- Housing of a small underwater thruster: keeps the motor dry and is what the robot holds it by. Six a year.
- Datum: the front tip; distances run along the axis.
- Motor: 35.8 mm can from 20 to 70 mm, losing 11 W.
- Cable gland at the tip: M8 thread, 9 mm long, hexagon 11 mm.
- Rear plug: 37.9 mm spigot with an O-ring 33 x 2.5 at 77 to 80 mm, on a 34 mm groove floor; 39.9 mm pilot from 89 mm; collar of 44.8 mm, which stops at 92 mm. A groove at 87 mm, floor 35 mm across, takes three M3 x 6 locking screws at 120°.
- An 8 mm steel strap pulls it into a rounded cradle at 54 mm, made for a diameter of 56.
- Loads: 200 N lengthwise; water at 0.1 MPa.
- Moves through fresh water at 0.8 m/s.

Acetal takes up little water, threads well and can be turned to a seal finish. Six a year don't pay for a mould, so each shell is turned from yellow rod, open end first, and the screw holes follow in a jig.

Outside, smooth arcs swell to 56 mm at 55 mm from the tip, which suits strap and flow. The curve lets the cradle help against a lengthwise push.

The bore is 36.2 mm round the motor. That leaves only 0.2 mm of air a side, since air would hold the heat back.

The seal runs in 38 mm. Beyond it the mouth widens to 40 mm, so the O-ring passes the screw holes untouched and is then squeezed on a 20° ramp. At those holes the wall is 3.8 mm, enough for M3 threads, and the 6 mm screws end just below the surface. The tip is 9 mm thick for the gland.

The model, in CadQuery:

```python
"""Pod shell."""

from math import asin, cos, radians, sin, sqrt
import cadquery as cq

POD_R, BELLY_AT = 28, 55
BELLY_ARC, SHOULDER_ARC, TIP_ARC = 125, 70, 22
BELLY_TURN, SHOULDER_TURN = 9, 33
SHELL_L = 92
SHELL_BORE, SHELL_FLOOR_D, SHELL_FLOOR = 38, 22, 9
SHELL_MOUTH_D, SHELL_RAMP = 40, (81.7, 84.5)  # the O-ring passes the screws' holes untouched, and is squeezed on a 20 degree ramp beyond them
MOTOR_BORE = 36.2  # close round the can, to pass its heat to the water
POD_GLAND_D = 8
LOCK_SCREWS = 3
SHELL_LOCK_AT = 87
MOTOR_L = 50
MOTOR_FACE = 70

LOCK_ANGLES = [k * 360 / LOCK_SCREWS for k in range(LOCK_SCREWS)]


def pod_r(z):
    """The shell's radius at z on the long arc that runs over its belly to the open end."""
    return POD_R - BELLY_ARC + sqrt(BELLY_ARC**2 - (z - BELLY_AT) ** 2)


def egg():
    """Two tangent arcs from the tip to the start of the belly's long arc."""
    a, b = radians(BELLY_TURN), radians(SHOULDER_TURN)
    r1, z1 = POD_R - BELLY_ARC * (1 - cos(a)), BELLY_AT - BELLY_ARC * sin(a)
    r2, z2 = r1 - SHOULDER_ARC * (cos(a) - cos(b)), z1 - SHOULDER_ARC * (sin(b) - sin(a))
    c = asin(sin(b) + z2 / TIP_ARC)
    return [(r2 - TIP_ARC * (cos(b) - cos(c)), 0), (r2, z2), (r1, z1)]


SHELL_INSIDE = [(SHELL_MOUTH_D / 2 + 0.4, SHELL_L), (SHELL_MOUTH_D / 2, SHELL_L - 1), (SHELL_MOUTH_D / 2, SHELL_RAMP[1]), (SHELL_BORE / 2, SHELL_RAMP[0]),
                (SHELL_BORE / 2, MOTOR_FACE - 1), (MOTOR_BORE / 2, MOTOR_FACE - 3), (MOTOR_BORE / 2, MOTOR_FACE - MOTOR_L - 1), (SHELL_FLOOR_D / 2, SHELL_FLOOR)]

tip, shoulder, belly = egg()
shell = (
    cq.Workplane("XZ")
    .moveTo(POD_GLAND_D / 2, 0)
    .lineTo(*tip)
    .radiusArc(shoulder, -TIP_ARC)
    .radiusArc(belly, -SHOULDER_ARC)
    .radiusArc((pod_r(SHELL_L), SHELL_L), -BELLY_ARC)
    .polyline([*SHELL_INSIDE, (POD_GLAND_D / 2, SHELL_FLOOR)], includeCurrent=True)
    .close()
    .revolve(360, (0, 0), (0, 1))
)

lock_hole = cq.Workplane("YZ", origin=(POD_R, 0, SHELL_LOCK_AT)).circle(3 / 2).extrude(-POD_R / 2)
for angle in LOCK_ANGLES:
    shell = shell.cut(lock_hole.rotate((0, 0, 0), (0, 0, 1), angle))

result = shell
```
